In a spraying drone a 7.5 kg battery slides down between two guides and stands on a sheet seat that hangs from them. One guide must fit either side; 2,400 a year.

1. Datum: the underside of the frame's plate, midway between this guide's two plate bolts. These are M4, at 26 mm fore and aft.
2. The battery's flank is 11 mm inboard of the bolts. The battery comes down through an opening in the plate, whose edge is 2 mm off the flank. The battery reaches from 8 mm ahead of the datum to 108 mm behind it.
3. The seat's top is 132.65 mm below the plate, with two M4 bolts directly under the upper ones.
4. At 2 g each guide carries 75 N, centred 50 mm behind the datum.
5. Room: a latch begins 53 mm behind the datum, and a leg's socket 42 mm outboard of the battery's flank. Under the plate an M5 screw's head, 5 mm deep, ends 39 mm ahead of the datum.
6. The battery is dropped in hastily and may knock the guide. Keep weight low; water must drain.

The guide has to be a smooth wall for the battery and a hanger for its seat. I mould both in one piece, in nylon with 30% glass. The side towards the battery is flat, so half of the mould is a plain plate.

The wall is 74 mm long and 4 mm thick, and stands 1 mm off the battery. A grid of 4 × 4 openings with 4 mm bars saves weight and lets water out. The load sits 50 mm behind the middle, which adds 3.75 N m to the 75 N pull; the outermost upright bar then carries about 58 N on 16 mm², under 4 MPa. The bolts pull 6.2 mm outboard of the middle of this bar and its rib, and so bend them: at the foot, 58 N × 6.2 mm on a section modulus of 36 mm³ adds 10 MPa. That makes under 14 MPa in all, and this nylon, when damp, breaks at about 100 MPa.

Flanges at head and foot, 4 mm thick and 17 mm deep, take the bolts. Three ribs outside the wall join them and stiffen it against knocks. Measured with the wall, they are 16 mm deep at the plate and taper to 8 mm at the foot, and they leave room between them for the nuts.

The piece is symmetrical fore and aft, so it serves both sides. The bolt holes are drilled afterwards, which spares the mould its side cores.

The wall stands 1 mm inside the plate's opening, so a battery dropped in off centre would land on a square top edge. That edge therefore has a chamfer of 2 mm at 45° along its whole length, on the battery's side, which is milled when the holes are drilled. It begins 1 mm outboard of the opening's edge. The M4 bolts have 0.25 mm of play to each side in the guide's 4.5 mm holes and as much in the plate's, so the guide can sit 0.5 mm too far inboard; 0.5 mm is still left, where a chamfer of 1.5 mm would leave nothing.

The model, in CadQuery:

```python
"""Battery guide."""

from math import radians, tan
import cadquery as cq

CLEAR = {3: 3.4, 4: 4.5, 5: 5.5, 6: 6.6, 8: 9}
ROOT_Z = 446
BLOCK_H = 58
PLATE_T = 6.35
PLATE_TOP = ROOT_Z - BLOCK_H / 2
PLATE_Z = PLATE_TOP - PLATE_T
PACK = (172, 116)
PACK_PLAY = 1
BAY_BOLTS = [(97, 187), (97, 239)]
LATTICE_X, LATTICE_Y, LATTICE_Z, LATTICE_T, LATTICE_BAR, LATTICE_CELLS, LATTICE_FLANGE = PACK[0] / 2 + PACK_PLAY, (176, 250), 278, 4, 4, (4, 4), (17, 4)
LATTICE_RIB = 3.2  # three ribs stiffen it against a knock
LATTICE_LEAD = 2  # chamfer on the wall's top edge, which stands 1 mm inside the plate's opening
LATTICE_HOLES = [(k * (BAY_BOLTS[1][1] - BAY_BOLTS[0][1]) / 2, BAY_BOLTS[0][0] - LATTICE_X) for k in (1, -1)]


def prism(width, height, z0, z1, draft, radius):
    """A rounded rectangle that narrows by its draft on the way from z0 to z1."""
    by = 2 * abs(z1 - z0) * tan(radians(draft))
    start = cq.Sketch().rect(width, height).vertices().fillet(radius)
    end = cq.Sketch().rect(width - by, height - by).vertices().fillet(radius)
    return (
        cq.Workplane("XY")
        .placeSketch(start.moved(cq.Location((0, 0, z0))), end.moved(cq.Location((0, 0, z1))))
        .loft(ruled=True)
    )


def lattice():
    """Its own axes: x along the aircraft from its middle, y up from the plate's underside, z outward from the wall's inner face, which is 10 mm inboard of the brief's datum."""
    half, high, (reach, thick), (columns, rows) = (LATTICE_Y[1] - LATTICE_Y[0]) / 2, PLATE_Z - LATTICE_Z, LATTICE_FLANGE, LATTICE_CELLS
    across, down = (2 * half - LATTICE_BAR) / columns, (high - thick) / rows

    wall = prism(2 * half, high, 0, LATTICE_T, 1.5, 3).translate((0, -high / 2, 0))
    cell = prism(across - LATTICE_BAR, down - LATTICE_BAR, LATTICE_T, 0, 2, 2).val()
    cells = (
        cq.Workplane("XY", origin=(0, -high / 2, 0))
        .rarray(across, down, columns, rows)
        .eachpoint(lambda loc: cell.moved(loc), True)
    )

    # head and foot
    flanges = (
        cq.Workplane("XY")
        .pushPoints([(0, -thick / 2), (0, thick / 2 - high)])
        .rect(2 * half - 4, thick)
        .extrude(reach, taper=0.5)
    )
    guide = wall.cut(cells).union(flanges)

    side = (
        cq.Workplane("YZ")
        .polyline([(-high, 1), (0, 1), (0, reach - 1), (-thick, reach - 1), (-high, 2 * LATTICE_T)])
        .close()
        .extrude(5, both=True)
    )
    rib = (
        cq.Workplane("XY", origin=(0, -high / 2, 1))
        .rect(LATTICE_RIB, high - 2)
        .extrude(reach - 1, taper=0.6)
        .intersect(side)
    )
    for k in (-1, 0, 1):
        guide = guide.union(rib.translate((k * (half - LATTICE_BAR / 2), 0, 0)))
    return guide


holes = (
    cq.Workplane("XZ")
    .pushPoints(LATTICE_HOLES)
    .circle(CLEAR[4] / 2)
    .extrude(PLATE_Z - LATTICE_Z)
)

# leads the battery in; milled with the holes
lead = (
    cq.Workplane("YZ")
    .polyline([(-LATTICE_LEAD - 1, -1), (1, -1), (1, LATTICE_LEAD + 1)])
    .close()
    .extrude(50, both=True)
)

result = lattice().cut(holes).cut(lead)
```
